An upright board parts a sideboard's middle bay from its right-hand bay; 500 are needed a year. Datum: the face towards the middle bay, front edge, lower end.

- It stands on the bottom board (dowels at y = 37 and 325, screws from below at 101 and 261). The top's underside is at z = 644, with connector bolts at y = 37 and 325 and dowels at 69 and 293.
- A 5 mm back passes behind it, its front face at y = 364.5, with holes for screws into this board at z = 98, 322 and 546.
- Middle bay: a 16 mm deck centred on z = 158, joined at the same y positions as the top; a drawer slide at z = 70, screwed at y = 37, 165 and 325; hinge plates at z = 236 and 556, with screws 32 apart at y = 37.
- Both bays: shelves on 5 mm pins, 7.5 deep, at y = 37 and 325; heights 355.5, 387.5 and 419.5.

It carries about 500 N down. A child may hang on the open drawer with 250 N.

The back passes behind this board, so it is only 364.5 deep and needs no groove. Three screws through the back into its rear edge tie the two together against racking.

It is 16 mm MDF, 644 high. Slide and hinge screws need 12 mm of it, which leaves 4 over their tips, so nothing breaks out in the right-hand bay.

The shelf-pin holes go right through. One drilling serves both bays, and two pins of 7.5 still fit end to end in 16. All other face holes are blind and start from the same side, so the router never needs the board turned.

Cams for the top sit 34 below the upper edge, also on this face. Below, dowels locate the board and two long screws pull it down, with pilots 26 deep. Edge holes are bored in a jig.

CAD program (FreeCAD, mm):

```python
"""Right divider."""

import FreeCAD as App
import Part
from FreeCAD import Vector

DEPTH = 400
HEIGHT = 800
BOARD, TOP_T = 16, 25  # face veneers and 2 mm wood edgings are drawn as part of each board
NOSE = 25
GALLERY_H = 55
PLINTH_H = 60  # from the floor
DECK_Z = 226  # underside of the deck over the drawer
CASE_D = DEPTH - NOSE
CASE_H = HEIGHT - GALLERY_H - TOP_T
FLOOR_Z = PLINTH_H + BOARD
INSIDE_H = CASE_H - FLOOR_Z
PANEL_T = 5
REAR_Y = CASE_D - BOARD / 2  # middle of back, muntin and rear gallery
INSIDE_D = REAR_Y - PANEL_T / 2
BACK_SCREW_ZS = (-224, 0, 224)  # from the back's middle
PITCH = 32
ROW_YS = (37, 325)  # rows of shelf pins and cams
SHELF_Z = 463
PIN_D = 5
RECESS_D = 3
PIN_Z = SHELF_Z + RECESS_D - PIN_D / 2
PIN_ZS = [PIN_Z + k * PITCH for k in (-1, 0, 1)]
DOWEL_D = 8
FACE_HOLE = 12
EDGE_HOLE = 20
CAM_BORE = 15.3
CAM_HOLE = 12.5
CAM_SET = 34
BOLT_PILOT, BOLT_HOLE = 5, 8
DOWEL_YS = (ROW_YS[0] + PITCH, ROW_YS[1] - PITCH)
DIVIDER_SCREW_YS = (101, 261)
PILOT = {3: 2.1, 3.5: 2.5, 4: 2.8}  # for each size of screw
PILOT_DEPTH, LONG_PILOT = 12.5, 26
GAP = 3
FRONT_TOP = CASE_H - GAP
DOOR_BAND = 55
GLAZED_HINGES = (-160, 160)
GLAZED_Z = 232
BOTTOM_RAIL_H = 50
WINDOW_H = FRONT_TOP - DOOR_BAND - GLAZED_Z - BOTTOM_RAIL_H
WINDOW_Z = GLAZED_Z + BOTTOM_RAIL_H + WINDOW_H / 2
OUTER_YS = (37, 165, 325)
BOX_Z = 146
BOTH = (-1, 1)


def face_bore(points, d, depth):
    """Holes in the inner face, x = 0, at (y, z) points."""
    # drawn from the far end, which keeps the seam of a cam's bore clear of its bolt
    return [
        Part.makeCylinder(d / 2, depth, Vector(depth, y, z), Vector(-1, 0, 0)) for y, z in points
    ]


def top_bore(ys, d, depth):
    """Holes down the middle of the top edge."""
    return [
        Part.makeCylinder(d / 2, depth, Vector(BOARD / 2, y, INSIDE_H), Vector(0, 0, -1))
        for y in ys
    ]


def bottom_bore(ys, d, depth):
    """Holes up the middle of the bottom edge."""
    return [Part.makeCylinder(d / 2, depth, Vector(BOARD / 2, y, 0)) for y in ys]


def rear_bore(zs, d, depth):
    """Holes in the middle of the rear edge."""
    return [
        Part.makeCylinder(d / 2, depth, Vector(BOARD / 2, INSIDE_D, z), Vector(0, -1, 0))
        for z in zs
    ]


deck = DECK_Z + BOARD / 2 - FLOOR_Z
hinge_zs = [WINDOW_Z + z - FLOOR_Z for z in GLAZED_HINGES]

divider = Part.makeBox(BOARD, INSIDE_D, INSIDE_H)
# cams and their bolts
divider = divider.cut(face_bore([(y, INSIDE_H - CAM_SET) for y in ROW_YS], CAM_BORE, CAM_HOLE))
divider = divider.cut(top_bore(ROW_YS, BOLT_HOLE, CAM_SET))
# dowels and screws in the edges
divider = divider.cut(
    top_bore(DOWEL_YS, DOWEL_D, EDGE_HOLE)
    + bottom_bore(ROW_YS, DOWEL_D, EDGE_HOLE)
    + bottom_bore(DIVIDER_SCREW_YS, PILOT[4], LONG_PILOT)
    + rear_bore([INSIDE_H / 2 + z for z in BACK_SCREW_ZS], PILOT[4], LONG_PILOT)
)
# deck
divider = divider.cut(
    face_bore([(y, deck) for y in ROW_YS], BOLT_PILOT, FACE_HOLE)
    + face_bore([(y, deck) for y in DOWEL_YS], DOWEL_D, FACE_HOLE)
)
# shelf pins, right through the board
divider = divider.cut(
    face_bore([(y, z - FLOOR_Z) for y in ROW_YS for z in PIN_ZS], PIN_D, BOARD)
)
# drawer runner
divider = divider.cut(
    face_bore([(y, BOX_Z - FLOOR_Z) for y in OUTER_YS], PILOT[4], PILOT_DEPTH)
)
# hinge plates
divider = divider.cut(
    face_bore(
        [(ROW_YS[0], z + s * PITCH / 2) for z in hinge_zs for s in BOTH],
        PILOT[3.5],
        PILOT_DEPTH,
    )
)

result = divider
Part.show(result)
```
